In a spin coater's vacuum line, this body joins a liquid trap to the machine. Datum is the axis of the trap's hanging cup, at the top of the cup's outer shoulder; y points to the rear, z up. The cup screws in with M52 × 1.5 and an O-ring 50 × 2. The machine's base has its top at z 8 and its rear edge at y −31.5. Hoses come from the front through G1/8 fittings, 14 across flats: from the chuck at x −17, z 17, and from the valve at x 0, z 29. A vacuum switch, G1/8 and 22 across, must read the chuck's side. A 20 mm float, guided by three M4 shoulder screws on a 26 circle, rises to shut the valve's line against a rubber washer 15 × 2. A spout with an 8 mm head lays the liquid into the cup. The housing's notch is 63 wide, centred on the axis, and reaches z 38.5. It sees 87 kPa of vacuum, resist and acetone. 200 a year.

All passages have to meet in one tight body, so I mill it from solid 6061 and anodise it. It is 60 wide and 37 high, which passes the notch with 1.5 to spare. The front part is stepped up by 8: it sits on the base, held by two M4 screws from below, while the round rear part hangs behind the edge.

The three ports share the front face at y −52, so the head pushes straight onto its hoses. The switch port lies 20 beside the outlet, which keeps the two hexagons apart.

A chamber 50.5 across ends at z 21. The outlet's 5 mm gallery opens in its centre, above the float. The switch's gallery opens at x 20, outside the float's seat, so it reads the chuck's side.

The washer tucks into a groove 1.7 wide behind a 1 mm lip, which squeezes its 2 mm rim and needs no screw.

The model, in FreeCAD:

```python
"""Trap head."""

import math

import FreeCAD as App
import Part
from FreeCAD import Vector

G18 = 9.73  # ISO 228 G1/8, major diameter
FINE = 16  # M16 x 1
CUP_THREAD = 52  # M52 x 1.5
PITCH = {2.5: 0.45, 3: 0.5, 4: 0.7, 5: 0.8, 6: 1, G18: 0.907, FINE: 1, CUP_THREAD: 1.5}
TAP_DRILL = {2.5: 2.05, 3: 2.5, 4: 3.3, 5: 4.2, 6: 5, G18: 8.8, FINE: 15, CUP_THREAD: 50.5}
DRILL_POINT = 118
BREAK = 0.5  # chamfer on machined edges


def circle_of(d, start=0, count=4):
    """Places evenly spaced on a circle."""
    return [(d / 2 * math.cos(a), d / 2 * math.sin(a)) for a in (math.radians(start + 360 * k / count) for k in range(count))]


PORT_THREAD = 8
TRAP_W, TRAP_L, TRAP_H = 60, 52, 37  # the length runs from the ports' face to the axis
TRAP_STEP = 8
TRAP_PORTS_AT = {"inlet": (-17, 17), "outlet": (0, 29), "switch": (20, 29)}  # the inlet lies 5 below the far end of the chuck's hose, so that the hose falls to the trap
TRAP_SCREWS, TRAP_SCREW_THREAD = [(-6, -45), (20, -45)], 8
GALLERY_D, TRAP_GALLERIES = 5, ("outlet", "switch")  # the switch reads the chuck's side of the float, so a full trap bars a run
TRAP_THREAD, TRAP_CEILING = 12, 21
CUP_GROOVE_W = 3
CUP_SEAT_D = 53.2
SPOUT_D = 7
SPOUT_PLAY = 0.2
SPOUT_SHOULDER = 17
SPOUT_HEAD_D = 8
FLOAT_D = 20
FLOAT_PLAY = 1
CAGE_D = 5
CAGE_THREAD = 10
CAGE_PCD = FLOAT_D + FLOAT_PLAY + CAGE_D
CAGE_SCREWS = circle_of(CAGE_PCD, count=3)
FLOAT_SEAT_T = 2
FLOAT_LIP_D, FLOAT_LIP_T, FLOAT_GROOVE_D, FLOAT_GROOVE_W = 12, 1, 15.5, 1.7  # the rubber washer is tucked in behind a lip, which squeezes its rim
FLOAT_GROOVE_Z = TRAP_CEILING + FLOAT_LIP_T + FLOAT_GROOVE_W / 2
FLOAT_POCKET_Z = FLOAT_GROOVE_Z + FLOAT_SEAT_T / 2


def drilled(d, depth):
    """What a drill takes away, down from z = 0, with its point."""
    point = d / 2 / math.tan(math.radians(DRILL_POINT / 2))
    hole = Part.makeCylinder(d / 2, depth, Vector(0, 0, -depth))
    return hole.fuse(Part.makeCone(0, d / 2, point, Vector(0, 0, -depth - point)))


def tapped(d, depth):
    """A blind tapped hole, down from z = 0, drilled three pitches deeper than its thread."""
    core = drilled(TAP_DRILL[d], depth + 3 * PITCH[d])
    return Part.makeCylinder(d / 2, depth, Vector(0, 0, -depth)).fuse(core).removeSplitter()


def placed(shape, x, y, z, angle):
    """A copy turned about the x axis, then moved."""
    return shape.transformed(App.Placement(Vector(x, y, z), App.Rotation(Vector(1, 0, 0), angle)).toMatrix())


port, fixing, cage_thread = tapped(G18, PORT_THREAD), tapped(4, TRAP_SCREW_THREAD), tapped(4, CAGE_THREAD)
galleries, risers = [], []
for name in TRAP_GALLERIES:
    x, z = TRAP_PORTS_AT[name]
    galleries.append(placed(drilled(GALLERY_D, TRAP_L + GALLERY_D / 2 + BREAK), x, -TRAP_L, z, 90))
    risers.append(placed(drilled(GALLERY_D, z), x, 0, 0, 180))

head = Part.makeCylinder(TRAP_W / 2, TRAP_H)
head = head.fuse(Part.makeBox(TRAP_W, TRAP_L, TRAP_H - TRAP_STEP, Vector(-TRAP_W / 2, -TRAP_L, TRAP_STEP))).removeSplitter()
head = head.makeChamfer(BREAK, [e for e in head.Edges if e.CenterOfMass.z > TRAP_H - 0.01])
for d, depth in ((CUP_SEAT_D, CUP_GROOVE_W), (CUP_THREAD, TRAP_THREAD), (TAP_DRILL[CUP_THREAD], TRAP_CEILING), (FLOAT_LIP_D, FLOAT_POCKET_Z)):
    head = head.cut(Part.makeCylinder(d / 2, depth))
head = head.cut(Part.makeCone(CUP_SEAT_D / 2 + BREAK, CUP_SEAT_D / 2, BREAK))
head = head.cut(Part.makeCylinder(FLOAT_GROOVE_D / 2, FLOAT_GROOVE_W, Vector(0, 0, FLOAT_GROOVE_Z - FLOAT_GROOVE_W / 2)))
head = head.cut([placed(port, x, -TRAP_L, z, 90) for x, z in TRAP_PORTS_AT.values()])  # ISO 228 G1/8
head = head.cut(galleries)
head = head.cut(risers)

# the spout's seat, H7
x, z = TRAP_PORTS_AT["inlet"]
inlet, inward = Vector(x, -TRAP_L, z), Vector(0, 1, 0)
head = head.cut(Part.makeCylinder((SPOUT_D + SPOUT_PLAY) / 2, TRAP_L, inlet, inward))
head = head.cut(Part.makeCylinder(SPOUT_HEAD_D / 2, SPOUT_SHOULDER, inlet, inward))

for places, z, hole in ((TRAP_SCREWS, TRAP_STEP, fixing), (CAGE_SCREWS, TRAP_CEILING, cage_thread)):
    head = head.cut([placed(hole, x, y, z, 180) for x, y in places])

result = head
Part.show(result)
```
